Two identical shafts, 6,000 a year, go into the calibration drive of a laboratory balance. On one a lift arm rocks through 10°; on the other a plastic cam wheel makes half a turn at a time, a few times a day. Neither is greased.

Each shaft is carried by two sheet cheeks 1.52 mm thick and 91.3 mm apart inside, with 6.55 mm holes. The arm's holes are the same size. The shaft is pushed in from one side once arm, wheel and spacers are between the cheeks, and must then stay in without binding. Outside the cheeks there is room for 9 mm of radius and 6 mm of length.

The worst load is a 20 g knock in the carton. The cam then presses on its shaft with 225 N, 31 mm from one cheek and 62 mm from the other. The shaft must not stay bent. Indoor air, 15 to 35 °C.

A plain bar with a clip at each end is enough here: it slides in through everything from either side, and the clips go on last. I turn it from 6.35 mm bright bar in 303 stainless, which cuts freely and does not rust when it runs dry. The bar's own surface is the bearing, with 0.2 mm of play in the holes.

In the knock the bending moment is 225 x 62 x 31 / 93 = 4,650 N mm. Over a section modulus of 25.1 mm³ that is 185 MPa, below the 240 MPa or so at which 303 yields.

The clip grooves are 5 mm in diameter and 0.75 mm wide, 2.5 mm from each end. They lie outside the cheeks, where the shaft carries no bending, so they do not weaken it. Between them are 95.0 mm for cheeks that measure 94.3 mm overall, and the 0.7 mm left over prevents binding.

That makes the shaft 101.5 mm long. Both ends have a 0.4 mm chamfer to find the holes.

CAD program (build123d, mm):

```python
"""Shaft."""

from build123d import *

GAUGE = 1.52
CHEEK_X = (-37.3, 54)
SHAFT_D, CLIP_GROOVE, CLIP_T, SHAFT_END, SHAFT_PLAY = 6.35, 5, 0.7, 2.5, 0.4


def outline(corners):
    """A face from corners (x, y) or (x, y, radius)."""
    with BuildSketch(mode=Mode.PRIVATE) as sketch:
        with BuildLine():
            Polyline([c[:2] for c in corners], close=True)
        make_face()
        for c in corners:
            if len(c) > 2 and c[2]:
                fillet(sketch.vertices().sort_by_distance((c[0], c[1], 0))[0], c[2])
    face = sketch.face()
    return face if face.normal_at().Z > 0 else -face


def turned(corners):
    """A solid of revolution about z from corners (r, z)."""
    with BuildPart(mode=Mode.PRIVATE) as piece:
        with BuildSketch(Plane.XZ):
            add(outline(corners))
        revolve(axis=Axis.Z)
    return piece.part


MOTOR_X = CHEEK_X[1] + GAUGE
SHAFT_X = CHEEK_X[0] - GAUGE - SHAFT_PLAY - CLIP_T - SHAFT_END
SHAFT_L = MOTOR_X + SHAFT_PLAY + CLIP_T + SHAFT_END - SHAFT_X

r, groove, edge = SHAFT_D / 2, CLIP_GROOVE / 2, SHAFT_END + CLIP_T + 0.05
end = [(0, 0), (r - 0.4, 0), (r, 0.4), (r, SHAFT_END), (groove, SHAFT_END), (groove, edge), (r, edge)]

result = turned(end + [(x, SHAFT_L - z) for x, z in end][::-1])
```
